We need 200 soles a year for a two-legged classroom robot of up to 0.4 kg, which at times stands on one foot, and one shape should serve left and right. With the datum under the ankle at the leg's middle, x forward and y outward, the 4 mm plates of the ankle fork come down with 11 mm tabs at y ±19.5 and a 5 mm tab at y -23.5, all at x 0. The robot's midline is at y -31, and the two feet must stand side by side without touching; the ankle's motor gives 0.18 N·m at most, the legs also turn about the vertical, and the floor is a dry, level table.

The ankle's motor limits the toe. With the full 3.9 N on the toe edge, a 45 mm toe asks for 0.176 N·m, just under the 0.18 available. The heel is 37 mm long.

Inward the sole goes to 30 mm, which leaves 2 mm between the feet, because the robot balances on one foot with its weight toward the midline. Outward, 26 mm is enough to enclose the fork. The corners are cut by 10 mm, which brings the farthest point from the ankle down from 54 to 49 mm when the foot turns beside the other.

A flat sole needs no top or bottom, so the same piece turned over fits the other foot. I laser-cut it from 4 mm birch plywood. Across the tab openings 43.7 mm of width remains, and the toe load bends it with 176 / 117 = 1.5 MPa. The two neighbouring openings on the inner side run into one another, as the plates there touch.

The part in FreeCAD (millimetres):

```python
"""Sole."""

import FreeCAD as App
import Part
from FreeCAD import Vector

T = 4  # birch plywood; every notch and mortise follows the sheet's measured thickness
FIT = 0.15  # play of a glued tab in its notch or mortise
LEG_IN = 13  # the side plates' inner faces, from the middle
LEG_OUT = LEG_IN + T
PLATE_TAB_W = 5
FLANGE_T = 0.5
FORK_IN = LEG_OUT + FLANGE_T
FORK_OUT = FORK_IN + T
UPRIGHT_TAB_W = 11
HEEL, TOE, SOLE_INNER, SOLE_OUTER, SOLE_BEVEL = 37, 45, 30, 26, 10  # from the ankle


def mortises(places, w, h):
    """Room for tabs of w by h."""
    w, h = w + FIT, h + FIT
    return [Part.makeBox(w, h, T, Vector(x - w / 2, y - h / 2, 0)) for x, y in places]


def row(count, pitch):
    return [(k - (count - 1) / 2) * pitch for k in range(count)]


outline = Part.makePolygon([
    Vector(-HEEL + SOLE_BEVEL, -SOLE_INNER, 0),
    Vector(TOE - SOLE_BEVEL, -SOLE_INNER, 0),
    Vector(TOE, -SOLE_INNER + SOLE_BEVEL, 0),
    Vector(TOE, SOLE_OUTER - SOLE_BEVEL, 0),
    Vector(TOE - SOLE_BEVEL, SOLE_OUTER, 0),
    Vector(-HEEL + SOLE_BEVEL, SOLE_OUTER, 0),
    Vector(-HEEL, SOLE_OUTER - SOLE_BEVEL, 0),
    Vector(-HEEL, -SOLE_INNER + SOLE_BEVEL, 0),
    Vector(-HEEL + SOLE_BEVEL, -SOLE_INNER, 0),
])
sole = Part.Face(outline).extrude(Vector(0, 0, T))
for mortise in mortises([(0, y) for y in row(2, FORK_IN + FORK_OUT)], UPRIGHT_TAB_W, T):
    sole = sole.cut(mortise)
for mortise in mortises([(0, -FORK_OUT - T / 2)], PLATE_TAB_W, T):
    sole = sole.cut(mortise)

result = sole.removeSplitter()
Part.show(result)
```
